A crucible lid hangs on 28 mm steel rods that must slide up and down through a welded beam, a hollow section 80 mm wide and 140 mm high with 6 mm walls and corners rounded to 10 mm. Each guide has a 40 mm hole through the beam's top and bottom walls. Above the beam, a 60 mm collar on each rod rests on the guide and carries the lid. Below, a sleeve of 35 mm outside and 29 mm inside diameter comes up and stops the travel, with 10.7 kN, half the load, if the machine settles on the lid. The lid tips slightly as it lands, and hot dust falls on everything. Sixteen guides a year.

Hot dust and a tipping lid call for a loose guide, so the bore is 30 mm on a 28 mm rod. A close or greased bush would jam.

The guide is turned from S235 bar in one piece. Its 39.8 mm body passes through both walls of the beam and stands out 6 mm below, so the sleeve strikes the bush and not the thin tube. Sleeve and bush touch on a ring from 30 to 35 mm, about 255 mm², which gives 42 MPa at 10.7 kN.

On top, a flange 68 mm wide and 12 mm thick offers the 60 mm collar a full seat. It is also welded to the beam all round, over 214 mm. On each side it reaches 4 mm past the beam's 60 mm flat, over a gap of up to 0.8 mm that the weld must fill. So only the 147 mm on the flat are counted, and with a 3 mm throat they hold the upward push at about 24 MPa. The outer edges at the top and the foot are chamfered 1 mm. The bore's edges are only deburred, as a chamfer there would narrow the ring that the sleeve strikes.

The model, in build123d:

```python
"""Rod bush."""

from build123d import *

TUBE_H = 140
ROD_D = 28
ROD_PLAY = 2
BUSH_D = 40
BUSH_FLANGE = (68, 12)
BUSH_L = TUBE_H + 6


def outline(points, plane=Plane.XY):
    """A closed sketch through (u, v) points; a third number rounds that corner."""
    with BuildSketch() as sketch:
        with BuildLine():
            Polyline(*[point[:2] for point in points], close=True)
        make_face()
        for u, v, r in (point for point in points if len(point) == 3):
            fillet(sketch.vertices().sort_by_distance((u, v, 0))[0], r)
    face = sketch.face()
    return plane * (face if face.normal_at().Z > 0 else -face)


def half_section(steps):
    """The sketch of a round piece about Z, through (diameter, z) points."""
    return outline([(step[0] / 2, *step[1:]) for step in steps], Plane.XZ)


BUSH_BORE = ROD_D + ROD_PLAY
ROD_BUSH = [(BUSH_D - 2.2, -BUSH_L), (BUSH_D - 0.2, 1 - BUSH_L), (BUSH_D - 0.2, 0), (BUSH_FLANGE[0], 0), (BUSH_FLANGE[0], BUSH_FLANGE[1] - 1), (BUSH_FLANGE[0] - 2, BUSH_FLANGE[1])]
steps = ROD_BUSH + [(BUSH_BORE, BUSH_FLANGE[1]), (BUSH_BORE, -BUSH_L)]

with BuildPart() as part:
    revolve(half_section(steps))

result = part.part
```
